- Driving half of a slip clutch between a servo's horn and a tendon spool. It must slip at 0.70 to 0.75 N m, dry, either way. Datum: the horn's outer face.
- Horn: 16 mm diameter, 2.9 thick, with four M2 threads on a 12 mm circle. A central well, 6 mm across and 1.2 deep, clears the spool's pilot.
- Screws: four miniature countersunk M2 x 3, 90°, with 3 mm heads.
- Spool: its disc starts 0.9 mm out from the datum. A 4.97 mm pilot on it reaches 0.5 mm below the datum and must be kept central against its share of 273 N of side pull.
- A steel disc spring, 16 x 8.2 x 0.6, presses toward the horn with about 280 N on its inner edge.
- A steel nut on the spool closes the force: its lip, with a 16.2 mm opening, pulls outward from behind this part. The nut is 18 mm inside.
- Eleven per hand, 2,200 a year.

Both rubbing partners are steel and run dry, so the hub is phosphor bronze, turned from bar.

It is a shallow cap: a 0.7 mm web on the horn's face and a 1 mm skirt over its rim. The 16.05 mm recess centres it, so the screws carry no side pull. Torque puts 750/(4 x 6) = 31 N on each. They also hold the web down, as the lip pulls outside their circle and the spring presses inside it. Levered about the spring's edge, with the web's own stiffness left out, that is 280 x (8.5 - 4.1)/(6 - 4.1) = 648 N, or 162 N each; an M2 stainless screw bears over 400 N. A 5.0 mm bore in the web guides the spool's pilot.

The skirt's end is the main friction face. It is 17.8 mm across, inside the nut's 18, and meets the lip between 16.2 and 17.8 mm. That is 43 mm², or 6.6 MPa. The spring's inner edge rubs on the web at radius 4.1. With friction 0.2, 0.2 x 280 x (8.5 + 4.1) = 706 N mm, so the nut can trim it into range.

The four screws are countersunk, with heads just below the surface. They start 4.45 mm from the centre, outside the track of the spring's edge.

CAD program (CadQuery, mm):

```python
"""Clutch hub. Its skirt centres it on the horn's rim, and the skirt's end is the friction face. The spool's pilot turns in its bore."""

import cadquery as cq

CLEAR = {2: 2.2, 2.5: 2.7, 3: 3.4, 4: 4.5, 6: 6.6}
FIT = 0.05
HORN_D = 16
HORN_PCD = 12
HUB_D, HUB_T, HUB_SKIRT, HUB_BORE = 17.8, 0.7, 1, 5
HUB_SCREW_HEAD = 3
HUB_SCREW_SINK = 0.05

skirt = (
    cq.Workplane("XY")
    .circle(HUB_D / 2)
    .circle((HORN_D + FIT) / 2)
    .extrude(-HUB_SKIRT)
)

hub = (
    cq.Workplane("XY")
    .circle(HUB_D / 2)
    .circle(HUB_BORE / 2)
    .extrude(HUB_T)
    .union(skirt)
    .faces(">Z")
    .workplane(origin=(0, 0, HUB_T))
    .polarArray(HORN_PCD / 2, 0, 360, 4)
    .cskHole(CLEAR[2], HUB_SCREW_HEAD + 2 * HUB_SCREW_SINK, 90)
)

result = hub
```
